When an arm port of a glove cabinet is in use, its cap is parked under a shelf. This part holds one such cap there. Heights are from the floor, depths from the shelf's front edge, in mm.
- The cap is a disc 216 across, weighing about 0.5 kg. A neck 30 across joins it to a locking bar 190 long and 24 high, 44 wide at its ends. The gap between the bar and the cap's raised rim is 8.
- Two upright acrylic brackets, faces 226 apart, reach back to 181, where a wall stands. Each has an opening from the front to depth 77, between heights 104 and 141.
- Shelf underside at 161.
- Hung and taken by one gloved hand, by feel.
- Damp gas, wiped with bleach. 80 a year.

The neck is the natural place to hold the cap, so the holder is a flat plate with a slot open to the front. The plate must enter the 8 mm gap between bar and rim; at 6 mm thick it leaves 2 mm of play.

The slot is 32 mm wide for the 30 mm neck, and its mouth corners are rounded to 12 mm so that the neck finds its way in by feel. It ends with the neck 61 mm behind the shelf's edge. The disc then reaches back to 169, clear of the wall at 181. With the bar laid across the slot, the cap can't drop through.

I set the plate at height 121, which leaves 34 mm under the shelf for the 24 mm bar. Behind the brackets' openings, 104 mm of each side edge meets solid acrylic. That is ample for cement at 5 N, so the plate is acrylic too, routed from sheet.

CAD program (CadQuery, mm):

```python
"""Cap holder. y is the depth from the shelf's front edge; z = 0 is the plate's underside, at height 121."""

import cadquery as cq

CAP_R = 108
HUB_D = 30
SHELF_D = 181
BRACKET_T = 6
BRACKET_SLOT = HUB_D + 2
PARK_Y = 61
HOLDER_W = 2 * CAP_R + 10

front = PARK_Y - BRACKET_SLOT
slot = (
    cq.Workplane("XY")
    .slot2D(2 * PARK_Y + BRACKET_SLOT, BRACKET_SLOT, 90)
    .extrude(BRACKET_T)
)
mouth = cq.selectors.BoxSelector(
    (-BRACKET_SLOT / 2 - 1, front - 1, -1),
    (BRACKET_SLOT / 2 + 1, front + 1, BRACKET_T + 1),
)
holder = (
    cq.Workplane("XY")
    .moveTo(0, (front + SHELF_D) / 2)
    .rect(HOLDER_W, SHELF_D - front)
    .extrude(BRACKET_T)
    .cut(slot)
    .edges("|Z")
    .edges(mouth)
    .fillet(12)
)

result = holder
```
